Design the loose half of a bolted clamp that presses one or two line conductors, 7.5 to 14 mm thick, onto a fixed jaw at either end of an outdoor fuse cutout; 60,000 a year are needed. Taking the bolt's axis and the fixed jaw's face as datum, that face is 27 x 45 mm, with grooves of 7 mm radius and 3 mm depth 12.5 mm either side of the axis, and a notch 13 mm wide in each short edge, its floor 19 mm from the axis; the M10 bolt stands 34.5 mm out of the face and also has to take 12.6 mm of washers and nut. The nut is tightened to 27 N·m, about 13.5 kN, often with a conductor on one side only, and the clamp must then still grip without bending its bolt, in rain, ice and sun.

The hard case is a single conductor, because the jaw then tilts.

1. **Tilt.** Its grooves match the fixed jaw's, so a 14 mm conductor holds the faces 14 - 6 = 8 mm apart. The far rim, 35 mm away, comes down as a heel. On a flat face it would land at about 13° (8/35) and leave 6 + 8 x 10/35 = 8.3 mm in the other groove, so a 7.5 mm conductor would lie there 0.8 mm loose. The two rims beyond the grooves are therefore cut back 1.5 mm, and the heel lands at about 15.5° (9.5/35). With the groove axes 25 mm apart, the other groove can then close to 14 - 2 x 25 x sin 7.75° = 7.3 mm, and grips the 7.5 mm conductor. The face keeps its full height only 2.5 mm either side of the bolt's axis and slopes off into the grooves. Left full up to the grooves, it would land before the rim on a single 7.5 mm conductor (1.5/19.3 is less than 3/35) and press it with 35% of the bolt's force instead of 64%.
2. **Crown.** The back is rounded to 18 mm radius across the grooves. At 15.5° the washer still bears within 0.5 mm of the bolt's axis; on a flat back it would bear on one edge and bend the bolt.
3. **Slot.** Over 14 mm of thickness the tilt shifts the hole about 3.9 mm. An 11 x 19 mm slot gives 4.5 mm each way, though it cuts 2.2 mm into each groove.
4. **Thickness.** Bending peaks at the bolt, so the jaw is 14 mm thick there and slopes down to the rims. Two 14 mm conductors then leave the bolt's tip 0.1 mm inside the nut: 8 + 14 + 12.6 = 34.6 mm.
5. **Tongues.** They are 7 mm long with rounded tips, and stop the jaw turning. On the heel's side the tilt swings the tip 2 mm toward the bolt, so the tongues are 4.5 mm thick, thinned on their inner sides: at 5 mm the tip would clear the notch's drafted floor by only 0.1 mm, and now clears it by 0.6 mm. With two conductors over 13 mm they no longer reach, and the grooves align it.

Tinned forging brass resists rust and takes this shape in dies; the slot is drilled and milled.

CAD program (build123d, mm):

```python
"""Clamp jaw."""

from math import cos, radians, tan
from build123d import *

BOLT_HOLE = 11
JAW_L = 27
JAW_W = 45
JAW_CORNER = 5
JAW_DRAFT = 4
CLAMP_JAW_T = 14
CLAMP_RIM = 5.5
CLAMP_CROWN = 18
CLAMP_SLOPE = 24
CLAMP_SLOT = 19  # on one conductor the jaw rocks up to 15.5 degrees, until its far rim lands as a heel
CLAMP_LAND, CLAMP_RELIEF = 2.5, 1.5  # the face is full so far either side of the bolt's axis, and cut back so far at the rims
GROOVE_Y, GROOVE_R, GROOVE_DEPTH = 12.5, 7, 3
TONGUE_Y, TONGUE_L, TONGUE_T, TONGUE_H, TONGUE_CORNER, TONGUE_R = 22.75, 12, 4.5, 7, 1.5, 6.5
ALONG_Y = (90, 0, 0)


def outline(points, radius=0, corners=None):
    """A polygon with the given corners, or all of them, rounded."""
    with BuildSketch(mode=Mode.PRIVATE) as sketch:
        with BuildLine():
            Polyline(points, close=True)
        make_face()
        if radius:
            fillet(near(sketch, corners or points), radius)
    return sketch.sketch


def near(sketch, points):
    return [sketch.vertices().sort_by_distance((*point, 0))[0] for point in points]


def grooves(side):
    """The two conductor grooves of a jaw that lies on that side of z = 0."""
    with BuildPart(mode=Mode.PRIVATE) as part, Locations([(0, y, side * (GROOVE_DEPTH - GROOVE_R)) for y in (-GROOVE_Y, GROOVE_Y)]):
        Cylinder(GROOVE_R, 2 * JAW_L, rotation=(0, 90, 0))
    return part.part


drilled = True

ridge = (0, CLAMP_JAW_T + CLAMP_CROWN / cos(radians(CLAMP_SLOPE)) - CLAMP_CROWN)
eaves = (ridge[1] - CLAMP_RELIEF) / tan(radians(CLAMP_SLOPE))
face = [(-eaves, CLAMP_RELIEF), (-GROOVE_Y, CLAMP_RELIEF), (-CLAMP_LAND, 0), (CLAMP_LAND, 0), (GROOVE_Y, CLAMP_RELIEF), (eaves, CLAMP_RELIEF)]
with BuildSketch(Plane.XY.offset(CLAMP_RELIEF)) as roots, GridLocations(0, 2 * TONGUE_Y, 1, 2):
    RectangleRounded(TONGUE_L, TONGUE_T, TONGUE_CORNER)
with BuildPart() as tongues:
    extrude(roots.sketch, -2 * TONGUE_H, taper=JAW_DRAFT)
    with Locations((0, 0, TONGUE_R - TONGUE_H)):
        Cylinder(TONGUE_R, 2 * JAW_W, rotation=ALONG_Y, mode=Mode.INTERSECT)
with BuildPart() as jaw:
    with BuildSketch():
        RectangleRounded(JAW_L, JAW_W, JAW_CORNER)
    extrude(amount=ridge[1], taper=JAW_DRAFT)
    with BuildSketch(Plane.YZ):  # the washer bears on the crown in line with the bolt, however the jaw rocks
        add(outline([*face, ridge], CLAMP_CROWN, [ridge]))
    extrude(amount=JAW_L, both=True, mode=Mode.INTERSECT)
    extrude(roots.sketch, CLAMP_RIM - CLAMP_RELIEF, taper=JAW_DRAFT)
    add(tongues.part)
    add(grooves(1), mode=Mode.SUBTRACT)
    if drilled:
        with BuildSketch():
            SlotOverall(CLAMP_SLOT, BOLT_HOLE, rotation=90)
        extrude(amount=ridge[1], mode=Mode.SUBTRACT)

result = jaw.part
```
